A compound gear in a servo has to turn round a fixed tower, and this is its wheel. With its lower face as zero, it is driven by an 11-tooth pinion of module 0.3 (profile shift 0.65) on an axis 9 mm away, toothed from -0.35 to 2.0, at 47:11. The tower inside it is 6.45 mm across at zero, narrows to 6.2, and ends in a bush face at 3.1. The wheel passes 0.23 N m at stall to a 10-tooth steel pinion of module 0.4 (profile shift 0.45) on its own axis, which starts at 3.15 and rises; the pinion's lowest 2 mm are topped to 4.3 mm across for fixing. On the neighbouring axis, a gear turns above the teeth from 2.05 up, and a large wheel sweeps over the top from 5.5 up. Low mass counts; 50,000 a year, greased.

The teeth must sit low and the pinion high, with a tower between, so the wheel takes the shape of a hat.

Its rim is 1.7 mm thick, which leaves 0.35 mm under the neighbouring gear. The hat is 9.2 mm across and bored to 7 mm, so it clears the tower by about 0.28 mm a side at the foot. Its top is 2 mm thick and ends at 5.15, again 0.35 mm short of the wheel above.

The tooth load is 0.23 N m / 7.29 mm = 32 N, which aluminium 7075 carries at about a third of steel's weight. Hard anodising guards the flanks against wear. A profile shift of 0.47 brings the pair out to the 9 mm centres.

The blank is turned from both sides and then hobbed. The top has a broached, toothed hole, 0.025 mm tight on the pinion's topped teeth, so the torque passes through flanks and not friction. A countersink leads the pinion in from above.

The part in CadQuery (millimetres):

```python
"""Second wheel."""

import math
import cadquery as cq

DECK_FLOOR_Z = 20
LIP_T = 0.8
TOWER_ROOM_Z = 23.6


class Teeth:
    """Involute spur teeth, 20 degrees; each is thinned by the backlash, topped is taken off their outside diameter,
    and moulded ones have a full round root of the height root_round."""

    def __init__(self, module, count, shift, backlash=0.02, topped=0.0, root_round=0.0):
        self.module = module
        self.count = count
        self.shift = shift
        self.backlash = backlash
        self.topped = topped
        self.root_round = root_round

    @property
    def tip_d(self):
        return self.module * (self.count + 2 + 2 * self.shift) - self.topped

    @property
    def root_d(self):
        return self.module * (self.count - 2.5 + 2 * self.shift)


PRESSURE_ANGLE = 20
SECOND_WHEEL = Teeth(0.3, 47, 0.47, topped=0.05)
SECOND_PINION = Teeth(0.4, 10, 0.45, 0.01)
FIRST_WHEEL_T = 0.9
SECOND_WHEEL_T = 1.7
OUTPUT_WHEEL_T = 3.1
WHEEL_GAP = 0.35
THRUST_GAP = 0.05
BUSH_L = 1.8
CENTRE_BUSH_Z, OUTER_BUSH_Z = DECK_FLOOR_Z, TOWER_ROOM_Z + LIP_T
FIRST_Z, SECOND_PINION_Z = CENTRE_BUSH_Z + BUSH_L + THRUST_GAP, OUTER_BUSH_Z + BUSH_L + THRUST_GAP
SECOND_Z = FIRST_Z + FIRST_WHEEL_T + WHEEL_GAP
THIRD_Z = SECOND_Z + SECOND_WHEEL_T + WHEEL_GAP
OUTPUT_WHEEL_TOP_Z = THIRD_Z + OUTPUT_WHEEL_T
HAT_D, HAT_BORE_D, HAT_H, HAT_TOP_T = 9.2, 7, OUTPUT_WHEEL_TOP_Z - SECOND_Z, OUTPUT_WHEEL_TOP_Z - SECOND_PINION_Z
SECOND_STUB_D = 4.3
STUB_PRESS = 0.025
STUB_SINK_ANGLE = 120  # countersink at the mouth of the toothed hole for the pinion
LEAD_IN = 0.3
BREAK = 0.1


def rise(run, angle):
    return run * math.tan(math.radians(angle))


def polar(r, angle):
    return r * math.cos(angle), r * math.sin(angle)


def flank(teeth, tip_d=None, thinner=0.0):
    """Radius and half angle of one tooth, from its root to its tip."""
    pressure = math.radians(PRESSURE_ANGLE)
    base, root, tip = teeth.module * teeth.count * math.cos(pressure) / 2, teeth.root_d / 2 + teeth.root_round, (tip_d or teeth.tip_d) / 2
    at_pitch = (math.pi / 2 + 2 * teeth.shift * math.tan(pressure) - (teeth.backlash + thinner) / teeth.module) / teeth.count
    start = max(base, root)
    radii = [root] * (root < base) + [start + (tip - start) * k / 4 for k in range(5)]
    rolls = [math.acos(min(base / r, 1)) for r in radii]
    return [(r, at_pitch + math.tan(pressure) - pressure - math.tan(a) + a) for r, a in zip(radii, rolls)]


def tooth_form(teeth, tip_d=None, thinner=0.0):
    """The outline of a gear, with a tooth on +X."""
    rows, pitch = flank(teeth, tip_d, thinner), 2 * math.pi / teeth.count
    (root, root_half), tip = rows[0], rows[-1][0]
    form = cq.Workplane("XY").moveTo(*polar(root, -root_half))
    for middle in (k * pitch for k in range(teeth.count)):
        up = [polar(r, middle - half) for r, half in rows]
        down = [polar(r, middle + half) for r, half in reversed(rows)]
        if len(rows) > 5:
            form = form.lineTo(*up[1])
        form = (
            form.spline(up[-4:], includeCurrent=True)
            .threePointArc(polar(tip, middle), down[0])
            .spline(down[1:5], includeCurrent=True)
        )
        if len(rows) > 5:
            form = form.lineTo(*down[-1])
        form = form.threePointArc(polar(teeth.root_d / 2, middle + pitch / 2), polar(root, middle + pitch - root_half))
    return form.close()


def pilot_d(teeth):
    """The stock drill that clears the fillets at a pinion's root."""
    return round(teeth.root_d + teeth.module / 2, 1)


def stub_sink(stub_d):
    """Diameter and depth of the countersink that leads a stub into its wheel."""
    return stub_d + BREAK, rise((stub_d + BREAK) / 2, 90 - STUB_SINK_ANGLE / 2)


def turned(points):
    """A solid of revolution about Z, from the (radius, height) points of its profile."""
    return cq.Workplane("XZ").polyline(points).close().revolve(360, (0, 0), (0, 1))


def stub_hole(teeth, stub_d, height):
    """The toothed hole in a wheel; the pinion enters it from above."""
    sink_d, sink_depth = stub_sink(stub_d)
    sink_z = height - sink_depth / 2
    return (
        tooth_form(teeth, stub_d - STUB_PRESS, STUB_PRESS).extrude(height)
        .union(cq.Workplane("XY").circle(pilot_d(teeth) / 2).extrude(height))
        .union(turned([(0, sink_z), (sink_d / 4, sink_z), (sink_d / 2, height), (0, height)]))
    )


# the hat stands over the deck's tower
hat = turned([(0, 0), (HAT_D / 2, 0), (HAT_D / 2, HAT_H - LEAD_IN), (HAT_D / 2 - LEAD_IN, HAT_H), (0, HAT_H)])
bore = turned([
    (0, 0),
    (HAT_BORE_D / 2 + LEAD_IN, 0),
    (HAT_BORE_D / 2, LEAD_IN),
    (HAT_BORE_D / 2, HAT_H - HAT_TOP_T),
    (0, HAT_H - HAT_TOP_T),
])
wheel = (
    hat.union(tooth_form(SECOND_WHEEL).extrude(SECOND_WHEEL_T))
    .cut(bore)
    .cut(stub_hole(SECOND_PINION, SECOND_STUB_D, HAT_H))
)

result = wheel
```
